Under each motor housing of a drone a small lamp board shines downward, so that people on the ground can see the aircraft. The board needs a clear window.

- The window sits in a round hole, 42.4 mm in diameter, in a floor 1.6 mm thick. It goes in from inside the housing and is bonded there.
- The board's face lies 5.4 mm above the floor's inner face.
- Cooling slots in the floor begin 24.4 mm from the centre and must stay open.
- The light should also be seen from the side, so the window may stand up to 10 mm below the housing.
- Air drawn through the housing brings in rain and mist, which must not collect in the window.
- Stones and rough landings; -25 to 50 °C.
- 900 a year.

Clear, tough in frost and needed 900 times a year: that is moulded polycarbonate, with a wall of about 1.6 mm throughout so that it cools evenly.

It is a shallow dome, 42 mm in diameter where it passes the floor, with 0.2 mm of play all round. It stands 7 mm below the housing, so light leaves sideways too. Its side tapers toward the bottom, which frees it from the mould and lets it drop into the hole.

Inside, a step rests on the floor and takes the glue. The step's outer radius is 22.8 mm, which leaves 1.6 mm to the cooling slots. From it a rim rises 3.4 mm, to 5 mm above the floor, and stops 0.4 mm short of the board. The mould is parted and fed at this hidden rim, and the visible face has no gate or parting mark.

A 3 mm hole at the dome's lowest point drains any water. The melt closes behind the pin that forms it, and leaves a fine weld line there.

The part in CadQuery (millimetres):

```python
"""Lamp lens, as it sits in the housing: z points up on the hole's axis, and z = 0 lies 21.4 above the floor's inner face."""

import math

import cadquery as cq

UPPER, LOWER = 1, -1
BOWL_ROOM = {UPPER: [(41.9, 0), (40, 11.6), (34.4, 24.4), (34, 29)], LOWER: [(41.9, 0), (40.3, -10), (35.7, -19.1), (31.9, -21.4)]}
POD_WALL = 1.6
POD_FLOOR = BOWL_ROOM[LOWER][-1][1]
LENS_R = 21
LENS_Z = -30
LENS_EDGE = -27
LENS_FLANGE_R = 22.8
LAMP_Z = -16
LENS_TOP = LAMP_Z - 0.4
LENS_DRAIN = 3


def dome_mid(z, end):
    """Middle of the arc that leaves the axis square at height z and runs to end."""
    r, h = end[0], end[1] - z
    radius = (r**2 + h**2) / (2 * h)
    angle = math.atan2(h, r)
    return radius * math.sin(angle), z + radius * (1 - math.cos(angle))


inner, shelf = LENS_R - POD_WALL, POD_FLOOR + POD_WALL
outer_end = (LENS_R - 1, LENS_EDGE)
inner_end = (inner - 0.7, LENS_EDGE + 1.3)

lens = (
    cq.Workplane("XZ")
    .moveTo(0, LENS_Z)
    .threePointArc(dome_mid(LENS_Z, outer_end), outer_end)
    .lineTo(LENS_R, POD_FLOOR)
    .lineTo(LENS_FLANGE_R - 0.15, POD_FLOOR)
    .lineTo(LENS_FLANGE_R, LENS_TOP)
    .lineTo(LENS_FLANGE_R - POD_WALL + 0.2, LENS_TOP)
    .lineTo(LENS_FLANGE_R - POD_WALL, shelf)
    .lineTo(inner + 0.2, shelf)
    .lineTo(*inner_end)
    .threePointArc(dome_mid(LENS_Z + POD_WALL, inner_end), (0, LENS_Z + POD_WALL))
    .close()
    .revolve(360, (0, 0, 0), (0, 1, 0))
    .copyWorkplane(cq.Workplane("XY"))
    .hole(LENS_DRAIN)
)

result = lens
```
